This deck lifts a loaded cart of 163 kg, which rests on it along y = ±225 mm (datum: the centre of its top face), while three actuator mounts push from below at (0, −225) and (±115, 230), each with two M5 threads 53 mm apart in x. At (0, ±175) a guide shaft meets it from below and a coupling pin with an 8.6 mm spigot and 20 mm shoulder from above; if the rear pin misses its socket, it alone bears 1,140 N. A camera looks up through a 40 mm circle at the centre, a loose skirt of 437 x 527 mm inside must slide past the edge, and at the bottom of the stroke that edge dips into a wet gutter whose floor is 24 mm below the top face and whose inner walls reach out to x = ±211.5 and y = ±250.5; we build 200 a year.

A flat plate stiff enough for this would be heavy, so I fold a tray from 5052 sheet: laser-cut, four flanges, powder coated against the wet.

It measures 435 x 525 mm, which leaves the skirt 1 mm a side. The flanges are 22 mm deep, 2 mm short of the gutter's floor. Their inner faces lie at x = ±213.5, also 2 mm clear of the gutter's wall.

In normal lifting the cart's load passes almost straight into the actuators. The missed pin sets the thickness, since it loads the sheet between supports. I take 4 mm; 3 mm would see (4/3)² = 1.8 times the stress. A load test has to confirm it.

The pin holes are 9 mm, so that the spigot still enters after coating. The six mount holes are 5.5 mm.

The model, in build123d:

```python
"""Lift deck."""

from build123d import *

SKIRT_W = 440
SKIRT_L = 530
SKIRT_T = 1.5
SKIRT_PLAY = 1
DECK_T = 4
DECK_FLANGE = 22
PIN_Y = 175
CAMERA_HOLE = 40
BEARER_Y, ACTUATOR_X, ACTUATOR_Y = 225, 115, 230  # the front mount lies at y = -BEARER_Y, the rear ones at x = ±ACTUATOR_X, y = ACTUATOR_Y
FORK_SCREWS = 53
DECK_W, DECK_L = (size - 2 * (SKIRT_T + SKIRT_PLAY) for size in (SKIRT_W, SKIRT_L))
ACTUATORS = [(0, -BEARER_Y, 180), (-ACTUATOR_X, ACTUATOR_Y, 0), (ACTUATOR_X, ACTUATOR_Y, 0)]
CLEAR = {3: 3.4, 4: 4.5, 5: 5.5, 6: 6.6, 8: 9}
UP = (Align.CENTER, Align.CENTER, Align.MIN)
Z = Vector(0, 0, 1)
BOTH = (-1, 1)


def at(point, way=Z, x=None):
    """A place whose z axis points along way."""
    return Location(Plane(point, x_dir=x, z_dir=way))


def outline(corners, plane=Plane.XY):
    """A closed outline; a third number rounds that corner."""
    with BuildSketch() as sketch:
        Polygon(*[c[:2] for c in corners], align=None)
        for radius in sorted({c[2] for c in corners if len(c) > 2}):
            spots = [Vector(c[:2]) for c in corners if c[2:] == (radius,)]
            fillet([v for v in sketch.vertices() if any((Vector(v) - s).length < 1e-6 for s in spots)], radius)
    return plane * sketch.sketch


def strip(path, thickness, radius, plane):
    """The section of bent sheet: path is one face, and the metal lies to its left."""
    points = [Vector(p) for p in path]
    lefts = [Z.cross((b - a).normalized()) for a, b in zip(points, points[1:])]
    near, far = [], []
    for point, a, b in zip(points, [lefts[0], *lefts], [*lefts, lefts[-1]]):
        other, turn = point + (a + b) * thickness / (1 + a.dot(b)), a.cross(b).Z
        radii = [(), ()] if abs(turn) < 1e-9 else [(radius + thickness,), (radius,)][:: 1 if turn > 0 else -1]
        near.append((point.X, point.Y, *radii[0]))
        far.append((other.X, other.Y, *radii[1]))
    return outline(near + far[::-1], plane)


def channel(width, height, thickness, radius, plane):
    """A U of outside sizes with its web's outer face at 0; a negative height turns the legs down."""
    path = [(-width / 2, height), (-width / 2, 0), (width / 2, 0), (width / 2, height)]
    return strip(path if height > 0 else path[::-1], thickness, radius, plane)


def fold_tray(width, length, height, thickness):
    """Four flanges round a web, bent at a radius of one thickness."""
    extrude(channel(width, height, thickness, thickness, Plane.XZ), length / 2 - 2 * thickness, both=True)
    extrude(channel(length, height, thickness, thickness, Plane.YZ), width / 2 - 2 * thickness, both=True)


def rod(spots, d, length, way=Z, mode=Mode.ADD):
    with Locations(*[at(p, way) for p in spots]):
        Cylinder(d / 2, length, align=UP, mode=mode)


def drill(spots, d, depth, way=-Z):
    rod(spots, d, depth, way, Mode.SUBTRACT)


FORK_SPOTS = [(x + s * FORK_SCREWS / 2, y) for x, y, _ in ACTUATORS for s in BOTH]

with BuildPart() as deck:
    fold_tray(DECK_W, DECK_L, -DECK_FLANGE, DECK_T)
    drill([(0, 0, 0)], CAMERA_HOLE, DECK_T)
    drill([(0, s * PIN_Y, 0) for s in BOTH], CLEAR[8], DECK_T)
    drill([(*p, 0) for p in FORK_SPOTS], CLEAR[5], DECK_T)

result = deck.part
```
